- Job: a raised cap on the bonnet of a toy car. It should look like bright metal against the translucent shield it stands on.
- Datum: y rearward from the car's nose, z up from the ground, x from the centre plane.
- Shield: its top rises through (y, z) = (42, 43.6), (55, 46.2), (70, 48.5), straight across, and is 39 mm wide at y = 71, narrowing to about 31.5 mm at y = 82.15. It ends at y = 84.35. Two 2.1 mm holes at x = ±7, y = 66; wall 1.3 mm.
- A lamp hood stands through the shield: 14.3 mm wide at the surface, rear face at y = 48.1. Leave it free.
- A crest sits on top, with two 2 mm pegs at x = 0, y = 72 and 78.
- Loads: handling, and a 16 g figure falling on it.
- 100,000 a year, indoors.

The cowl carries no load to speak of, so its shape follows looks and mould. I make it a hollow ABS shell with walls of about 1.3 mm, injection moulded and sprayed silver; ABS takes both paint and glue.

All flanks lean inward as they rise, so it leaves a plain two-part mould. Its underside is cut to the shield's own curve, so the edge closes all round. The shield narrows toward the rear, and the foot's outline draws in with it, to x = 16.2 at its last point. Ending at x = 17.4, the cowl would be about 32.9 mm wide on 31.5 mm of shield, and each rear corner would overhang by about 0.7 mm and leave a gap beneath; now it is about 31 mm wide there, and each corner lies about 0.25 mm inside the shield's edge. At the rear the foot is cut upright at y = 82.15, which gives the gate a flat.

The top is crowned. Six panels lie 0.5 mm deep inside a rim, parted by five grooves 0.8 mm wide and 0.35 mm deep, which still leaves about 0.95 mm of roof. The front is notched round the lamp hood. Two 2 mm pegs enter the shield's holes and place the cowl while the glue sets, and two 2.1 mm holes take the crest.

The model, in CadQuery:

```python
"""Cowl."""

import math
import cadquery as cq

DRAFT = 0.7
WALL = 1.3
LEAD_IN = 0.3
ETCH = 0.35  # depth of panel lines
PEG, PEG_HOLE = 2.0, 2.1  # of bonded trim
SHIELD_TOP = [(10, 32.6), (30, 40.3), (42, 43.6), (55, 46.2), (70, 48.5), (90, 50.2)]  # (y, z)
COWL_FOOT = [(0, 40.5), (7.4, 45.6), (11.7, 51.8), (15, 58), (17, 65), (17.9, 73), (16.2, 82.6)]  # drawn in at the rear, to stay on the shield
COWL_CROWN = [(0, 49.5), (1.6, 51.2), (4.8, 55.3), (7.7, 60.6), (9.8, 66.6), (11, 73.5), (11.2, 81)]
COWL_RIDGE = [(38, 46.8), (64, 54.2), (86, 57.3)]  # (y, z)
COWL_LINES = [((0, 50), (0, 66)), ((1.5, 66.3), (8.4, 59.7)), ((4.5, 73), (11.4, 71.2))]
COWL_PEGS, CREST_PEGS = [(7, 66), (-7, 66)], [(0, 72), (0, 78)]
HOOD_REAR = 48.4
HOOD_HALF = 7.6


def edges_of(points, level, slope=0):
    """The edges of a whole outline: a curved flank, the straight rear, the other flank. slope lifts it along y."""
    points = [cq.Vector(x, y, level + slope * y) for x, y in points]
    n = (len(points) + 1) // 2
    return [
        cq.Edge.makeSpline(points[:n]),
        cq.Edge.makeLine(points[n - 1], points[n]),
        cq.Edge.makeSpline([*points[n:], points[0]]),
    ]


def inset(points, by):
    """A closed counterclockwise outline, moved inward."""
    after = [*points[1:], points[0]]
    normals = [cq.Vector(p[1] - q[1], q[0] - p[0], 0).normalized() for p, q in zip(points, after)]
    steps = [(m + n) * (by / (1 + m.dot(n))) for m, n in zip([normals[-1], *normals], normals)]
    return [(p[0] + s.x, p[1] + s.y) for p, s in zip(points, steps)]


def whole(half):
    """An outline from its half."""
    return [*half, *((-x, y) for x, y in half[::-1] if x)]


def upright(points, low=40, high=70):
    wire = cq.Wire.assembleEdges(edges_of(points, low))
    return cq.Workplane(obj=cq.Solid.extrudeLinear(wire, [], cq.Vector(0, 0, high - low)))


def cowl_crown(lift=0):
    """All that lies under the cowl's crowned top."""
    arches = [
        cq.Workplane("XZ", origin=(0, y, 0))
        .moveTo(-20, z - 4.2 + lift)
        .threePointArc((0, z + lift), (20, z - 4.2 + lift))
        .lineTo(20, 30)
        .lineTo(-20, 30)
        .close()
        .val()
        for y, z in COWL_RIDGE
    ]
    return cq.Workplane(obj=cq.Solid.makeLoft(arches))


def cowl_solid(by=0, drop=0):
    """The ruled flanks, moved inward, under the crown, lowered by drop."""
    foot, crown = (inset(whole(line), 1.15 * by) for line in (COWL_FOOT, COWL_CROWN))
    low, high = edges_of(foot, 36.3, 0.145), edges_of(crown, 43.6, 0.175)
    rear = [low[1].startPoint(), low[1].endPoint(), high[1].endPoint(), high[1].startPoint()]
    faces = [
        cq.Face.makeFromWires(cq.Wire.assembleEdges(low)),
        cq.Face.makeFromWires(cq.Wire.assembleEdges(high)),
        cq.Face.makeRuledSurface(low[0], high[0]),
        cq.Face.makeFromWires(cq.Wire.makePolygon(rear, close=True)),
        cq.Face.makeRuledSurface(low[2], high[2]),
    ]
    flanks = cq.Solid.makeSolid(cq.Shell.makeShell(faces))
    return cq.Workplane(obj=flanks).intersect(cowl_crown(-drop))


cowl = cowl_solid()

# Six panels, sunk inside a rim
panels = inset(whole([*COWL_CROWN[:-1], (COWL_CROWN[-1][0], 84)]), 0.9)
cowl = cowl.cut(upright(panels).cut(cowl_crown(-0.5)))
layer = upright(inset(panels, 0.1)).cut(cowl_crown(-0.5 - ETCH))
for a, b in COWL_LINES:
    along = cq.Plane(origin=(*a, 40), xDir=(b[0] - a[0], b[1] - a[1], 0), normal=(0, 0, 1))
    line = cq.Workplane(along).box(math.dist(a, b), 0.8, 30, centered=(False, True, False)).intersect(layer)
    cowl = cowl.cut(line)
    if a[0]:
        cowl = cowl.cut(line.mirror("YZ"))

cowl = cowl.cut(cowl_solid(WALL, 0.5 + WALL))

shield = cq.Workplane("YZ").spline(SHIELD_TOP).lineTo(90, 0).lineTo(10, 0).close().extrude(60, both=True)
cowl = cowl.cut(shield)

# land at the rear edge
cowl = cowl.cut(cq.Workplane("XY", origin=(0, 82.15, 20)).box(60, 7.85, 50, centered=(True, False, False)))

# clears the lamp hood
hood = (
    cq.Workplane("XY", origin=(0, (30 + HOOD_REAR - 0.1) / 2, 40))
    .rect(2 * (HOOD_HALF - 0.2), HOOD_REAR - 0.1 - 30)
    .extrude(20, taper=DRAFT)
)
cowl = cowl.cut(hood)

# Pegs with a chamfered tip
length = 56 - 45.5
peg = (
    cq.Workplane("XZ")
    .polyline([
        (0, 0),
        (PEG / 2 - LEAD_IN, 0),
        (PEG / 2, LEAD_IN),
        (PEG / 2 + length * math.tan(math.radians(DRAFT)), length),
        (0, length),
    ])
    .close()
    .revolve(360, (0, 0, 0), (0, 1, 0))
)
for x, y in COWL_PEGS:
    cowl = cowl.union(peg.translate((x, y, 45.5)).intersect(cowl_crown(-1.2)))

cowl = cowl.cut(cq.Workplane("XY", origin=(0, 0, 51)).pushPoints(CREST_PEGS).circle(PEG_HOLE / 2).extrude(9))

result = cowl
```
